A gear motor with a hollow shaft slides onto the keyed end of a cam shaft. Its flange must be tied to the housing and centred on the shaft.

Distances are from the housing's side face:
- around the shaft a bearing cap stands out 13.5 mm, 47.96 mm across and true to the shaft
- four M6 threads, 16 mm deep, on a 100 mm circle, the first at 60°
- the gearbox face lies at 35.5 mm, with a spigot 54.96 mm across and 3 mm long, and four M6 threads 16 mm deep on a 70 mm circle, the first at 0°
- the gearbox's hub, 88 mm across, runs from that face to its wider case at 63.5 mm

Loads are 40 N m of drive torque, 120 N m if the power fails in mid-step, and a motor of 11 kg. The motor with this part must come off as one, with the housing screws reached from the side. The machine's mounting plate lies 84 mm below the shaft's axis when the housing stands on its feet, and 60 mm when it lies on its base. 400 a year.

The loads are small: 120 N m over four screws at 50 mm is 600 N each, and at 35 mm 857 N. So 6061 aluminium is enough, and it keeps the overhung weight down.

The part is turned from bar. Its 48 mm bore fits the bearing cap and its 55 mm recess fits the gearbox spigot; both are cut in one chucking, so the hollow shaft lines up with the cam shaft. The recess is 4 mm deep for a 3 mm spigot, so the faces meet first.

A flange 116 mm across and 11 mm thick takes the housing screws. Its edge stays 2 mm above the mounting plate even when the housing lies on its base. Behind it the neck narrows to 88 mm, which leaves the screw heads open to a key.

The gearbox screws go in from the housing side before mounting, with heads sunk 17.5 mm, so 30 mm screws reach 12 mm into the gearbox.

CAD program (OpenSCAD, mm):

```openscad
// Adapter.

$fn = 180;

PAD_X = 114.5;
CAP_HUB_D = 48;
ADAPTER_D = 116;
ADAPTER_T = 11;
NECK_D = 88;
GEAR_FACE = 150;
ADAPTER_R = 50;
ADAPTER_AT = 60;
ADAPTER_L = GEAR_FACE - PAD_X;
GEAR_SPIGOT_D = 55;
GEAR_SPIGOT_L = 3;
GEAR_R = 35;
SCREW_HOLE_D = 6.6;  // M6
SCREW_SEAT_D = 11;
GEAR_SUNK = 17.5;
eps = 0.01;

ADAPTER_OUTLINE = [
    [CAP_HUB_D / 2, 0, 0.8],
    [ADAPTER_D / 2, 0, 0.5],
    [ADAPTER_D / 2, ADAPTER_T, 0.5],
    [NECK_D / 2, ADAPTER_T],
    [NECK_D / 2, ADAPTER_L, 0.5],
    [GEAR_SPIGOT_D / 2, ADAPTER_L, 0.5],
    [GEAR_SPIGOT_D / 2, ADAPTER_L - GEAR_SPIGOT_L - 1],
    [CAP_HUB_D / 2, ADAPTER_L - GEAR_SPIGOT_L - 1]
];

function xy(p) = [p[0], p[1]];

// The point at a distance from p on the way to q.
function toward(p, q, distance) = p + (q - p) * distance / norm(q - p);

// The corners [r, z] of a turned outline; a third number is the chamfer at that corner.
function chamfered(points) = let (n = len(points)) [
    for (i = [0 : n - 1])
        let (p = points[i],
             before = xy(points[(i + n - 1) % n]),
             after = xy(points[(i + 1) % n]))
        each len(p) == 3
            ? [toward(xy(p), before, p[2]), toward(xy(p), after, p[2])]
            : [p]
];

module circle_of(radius, count, start = 0) {
    for (k = [0 : count - 1])
        rotate([0, 0, start + 360 * k / count])
            translate([radius, 0, 0])
                children();
}

difference() {
    rotate_extrude()
        polygon(chamfered(ADAPTER_OUTLINE));

    // Screw holes in the flange
    circle_of(ADAPTER_R, 4, ADAPTER_AT)
        translate([0, 0, -eps])
            cylinder(d = SCREW_HOLE_D, h = ADAPTER_T + 2 * eps);

    // Gear screws, with their heads sunk from the underside
    circle_of(GEAR_R, 4)
        translate([0, 0, -eps]) {
            cylinder(d = SCREW_HOLE_D, h = ADAPTER_L + 2 * eps);
            cylinder(d = SCREW_SEAT_D, h = GEAR_SUNK + eps);
        }
}
```
